Background: in a cast-resin voltage transformer the high-voltage coil is wound separately, slid over the low-voltage coil, and everything is then cast in silica-filled epoxy. This part carries the high-voltage coil and stays in as part of its insulation.

- Inside: an earthed cylinder of 42 mm radius, 116 mm long, on the same axis and middle. At least 3.5 mm must stay open all round for resin to run in.
- Outside: a foil shield of 49 mm inside radius and 102 mm overall length. Its edges are rolled into 4 mm round beads that stand outward from that radius. It must be bedded without air pockets.
- 42 kV for a minute between the two, and a 75 kV impulse.
- Wrapped core legs stand 60.5 mm from the middle at each end.
- It must bear the tension of winding fine wire.
- 3,000 a year.

Any joint or void in this wall would lie in the full test field, so I cast the tube under vacuum from the same filled epoxy that will surround it. The two then shrink alike, and grit-blasting lets them bond.

The bore is 46 mm in radius at the middle, which leaves 4 mm for the resin. It widens at 0.5° toward both ends, to about 46.5 mm, so that a core can be drawn from each side. Under the shield the wall is 3 mm at the middle and about 2.6 mm near the ends; what the draft takes away, the casting resin fills, so the insulation stays 7 mm thick.

The outside is a trough 102 mm long with 2 mm corner radii that match the lower half of the beads. Beyond it, rims of 51 mm radius hold the shield in place endwise. At 114 mm overall, 3.5 mm remains to each core leg.

CAD program (FreeCAD, mm):

```python
"""Primary former. A cast tube, with a round-cornered trough that beds the inner shield."""

import FreeCAD as App
import Part
from FreeCAD import Vector
from math import cos, radians, tan


class Layer:
    def __init__(self, r, build, length):
        self.r = r
        self.build = build
        self.length = length


SECTION_L = 43
SECTION_GAP = 8
SHIELD_BEAD = 4
FORMER_DRAFT = 0.5
TUBE = Layer(34.5, 1, 116)
INNER_SECONDARY = Layer(TUBE.r + TUBE.build, 2.5, 108)
BARRIER = Layer(INNER_SECONDARY.r + INNER_SECONDARY.build, 0.5, TUBE.length)
OUTER_SECONDARY = Layer(BARRIER.r + BARRIER.build, INNER_SECONDARY.build, INNER_SECONDARY.length)
SCREEN = Layer(OUTER_SECONDARY.r + OUTER_SECONDARY.build, 1, TUBE.length)
GAP = Layer(SCREEN.r + SCREEN.build, 4, 114)  # the body's resin fills it; with the former it is the main insulation
FORMER = Layer(GAP.r + GAP.build, 3, GAP.length)
INNER_SHIELD = Layer(FORMER.r + FORMER.build, 0.5, SECTION_GAP + 2 * (SECTION_L + SHIELD_BEAD))


def former_bore(z):
    """A point of the former's bore, which widens from the middle to both ends."""
    return Vector(0, FORMER.r + abs(z) * tan(radians(FORMER_DRAFT)), z)


end, rim = FORMER.length / 2, INNER_SHIELD.r + SHIELD_BEAD / 2
corner_r = SHIELD_BEAD / 2
trough_end = INNER_SHIELD.length / 2
corner_z = trough_end - corner_r
mid = corner_r * cos(radians(45))

outline = Part.makePolygon([
    Vector(0, rim, trough_end),
    Vector(0, rim, end),
    former_bore(end),
    former_bore(0),
    former_bore(-end),
    Vector(0, rim, -end),
    Vector(0, rim, -trough_end),
])
trough = [
    Part.Arc(
        Vector(0, rim, -trough_end),
        Vector(0, rim - mid, -corner_z - mid),
        Vector(0, INNER_SHIELD.r, -corner_z),
    ).toShape(),
    Part.LineSegment(
        Vector(0, INNER_SHIELD.r, -corner_z),
        Vector(0, INNER_SHIELD.r, corner_z),
    ).toShape(),
    Part.Arc(
        Vector(0, INNER_SHIELD.r, corner_z),
        Vector(0, rim - mid, corner_z + mid),
        Vector(0, rim, trough_end),
    ).toShape(),
]
profile = Part.Face(Part.Wire(outline.Edges + trough))
former = profile.revolve(Vector(0, 0, 0), Vector(0, 0, 1), 360)

result = former
Part.show(result)
```
